This plate is the bottom of a walk-behind lifter's chassis. Datum: below the front axle's middle, x forward, y left.

- Front wall: front face x −205. Side rails: outer faces y ±268. Bulkhead: foot x −780.
- Column cheeks: outer faces y ±57.5, reaching back to x −880.
- Keels: 10 mm plates on edge, y ±50 to ±60, welded down from the bulkhead to the front wall.
- Outrigger pivots: M12 at (−290, ±310), with 10 mm lock pins 42 behind and 42 outboard. A swivel castor 457 from each pivot, with 30 of trail, carries up to 200 kg.
- Outrigger lugs: over each ear a 10 mm plate of the same outline, 46 above it, welded to the side rail and tied to the ear by an 8 mm web along the front edge.

Screwed down from above:
- Power unit, M8: x −754 and −590, y −150
- Battery rods, M8: (−381, ±28)
- Charger, M6: x −358 and −226, y 0
- Fuses, M6: x −548 and −452, y 0
- Tanks, M6: (−743, 78), (−667, 142), (−743, 163), (−667, 227)
- Pumps, M6: x −646 and −578, y 110 and 194

Rain gets in through the hood's slot, which is 120 wide on the centre line. 200 a year.

The plate has to join walls, column and outriggers and hold equipment from one side. I cut it from 8 mm S355 by laser, with no bends, and weld the structure onto it.

The outrigger ears are part of the same plate. A loaded castor puts up to 1,962 N × 0.487 m = 0.96 kN·m into each pivot, and this way the ear needs no joint at its root. It can't carry that alone: the root, 42 mm further in, sees 1.04 kN·m, which would bend a section of 101 × 8 mm at 960 MPa. Tied to the lug, 55 mm higher from middle to middle, the ear takes it as a pull of 19 kN, or 23 MPa. The swung-out leg also levers over the edge of the lug's pad, 76 mm from its heel, and presses the heel on the ear with 1,962 N × 0.429 m / 0.076 m = 11 kN, 24 mm outside the root. Without the web's help that would bend the root at 250 MPa, so it may see 270 MPa in all; S355 yields at 355. A 4 mm radius eases that corner.

The rear end is 10 mm wider than the cheeks on each side and runs 15 mm past them, which leaves a land for the fillet welds. From there the plate widens and reaches its full width 15 mm behind the bulkhead.

Equipment holes are threaded in the plate, so no nuts are needed underneath; 8 mm gives an M8 screw one diameter of thread. Two 14 mm drains on the centre line, at x −750 and −590, let the rain out of the channel between the keels. Rain blown over a keel can't reach them, and outside the keels only a 4 mm slit is left between rail and bulkhead, which the weld can dam. So each side has a 10 mm drain of its own, at (−560, ±222), just behind the battery. The coating is powder, with the threads and the lock pin holes masked.

The part in build123d (millimetres):

```python
"""Floor. Its underside is z = 0 here, 115 above the ground; x and y are the brief's."""

import math
from build123d import *

PLATE = 10
WALL = 8
CLEAR = {3: 3.2, 4: 4.5, 5: 5.5, 6: 6.6, 8: 9, 10: 11, 12: 13}
FLOOR_Z = 115
DECK = FLOOR_Z + WALL
SIDE_Y, FRONT_X = 268, -205
PIVOT_X, PIVOT_Z = -1045, 1095
LEAN = 11
COLUMN_R = 75
CHEEK_Y = 47.5
CHEEK_OUT = CHEEK_Y + PLATE
BELLY_FOOT_X = -880
DRAINS, DRAIN_D = [(-750, 0), (-590, 0)], 14  # under the hood's slot
SIDE_DRAINS, SIDE_DRAIN_D = [(-560, 222), (-560, -222)], 10  # for rain blown over a keel
LEG_X = -290
LEG_Y = 310
LUG_REACH = 65
LOCK_R = 42
LOCK_D = 10
BATTERY = (330, 172, 220)
BATTERY_PLAY = 3
BATTERY_X = FRONT_X - WALL - BATTERY_PLAY - BATTERY[0] / 2
TIE_ROD_Y = 28
POWER_UNIT, POWER_UNIT_SCREWS = (-672, -150), [(-82, 0), (82, 0)]
CHARGER, CHARGER_SCREWS = (-292, 0), [(-66, 0), (66, 0)]
FUSE, FUSE_SCREWS = (-500, 0), [(-48, 0), (48, 0)]
TANKS = [(-705, 110), (-705, 195)]
TANK_SCREWS = [(-38, -32), (38, 32)]
PUMPS, PUMP_SCREWS = [(-612, 110), (-612, 194)], [(-34, 0), (34, 0)]


def column_x(ahead, z):
    """x at height z of a line that runs so far ahead of the column's middle."""
    return PIVOT_X + ahead / math.cos(math.radians(LEAN)) + (PIVOT_Z - z) * math.tan(math.radians(LEAN))


def outline(*corners):
    """A polygon; a third number rounds that corner."""
    with BuildSketch() as sketch:
        Polygon(*[corner[:2] for corner in corners], align=None)
        for x, y, *radius in corners:
            if radius:
                fillet(sketch.vertices().sort_by_distance((x, y, 0))[0], radius[0])
    return sketch.sketch


def holes(d, points):
    """Round holes in the sketch that is being drawn."""
    with Locations(*[point[:2] for point in points]):
        Circle(d / 2, mode=Mode.SUBTRACT)


def leg_ear(s, *root):
    """Corners of the ear that carries a leg, on the side s, and the radius at its root if it has one."""
    return [(LEG_X - LUG_REACH, s * SIDE_Y, *root), (LEG_X - LUG_REACH, s * (LEG_Y + 15), 12), (LEG_X - 15, s * (LEG_Y + 60), 12), (LEG_X + 36, s * (LEG_Y + 60), 8), (LEG_X + 36, s * SIDE_Y, *root)]


def leg_holes(s):
    holes(CLEAR[12], [(LEG_X, s * LEG_Y)])
    holes(LOCK_D + 0.2, [(LEG_X - LOCK_R, s * LEG_Y), (LEG_X, s * (LEG_Y + LOCK_R))])


def screws_of(centres, pattern):
    return [(cx + x, cy + y) for cx, cy in centres for x, y in pattern]


half = lambda s: [(BELLY_FOOT_X - 15, s * (CHEEK_OUT + 10), 10), (column_x(COLUMN_R, DECK) - 15, s * SIDE_Y, 15), *leg_ear(s, WALL / 2), (FRONT_X, s * SIDE_Y)]
with BuildPart() as part:
    with BuildSketch():
        add(outline(*half(-1), *half(1)[::-1]))
        leg_holes(1)
        leg_holes(-1)
        holes(8, screws_of([POWER_UNIT], POWER_UNIT_SCREWS) + [(BATTERY_X, s * TIE_ROD_Y) for s in (1, -1)])
        holes(6, screws_of([CHARGER], CHARGER_SCREWS) + screws_of([FUSE], FUSE_SCREWS) + screws_of(TANKS, TANK_SCREWS) + screws_of(PUMPS, PUMP_SCREWS))
        holes(DRAIN_D, DRAINS)
        holes(SIDE_DRAIN_D, SIDE_DRAINS)
    extrude(amount=WALL)

result = part.part
```
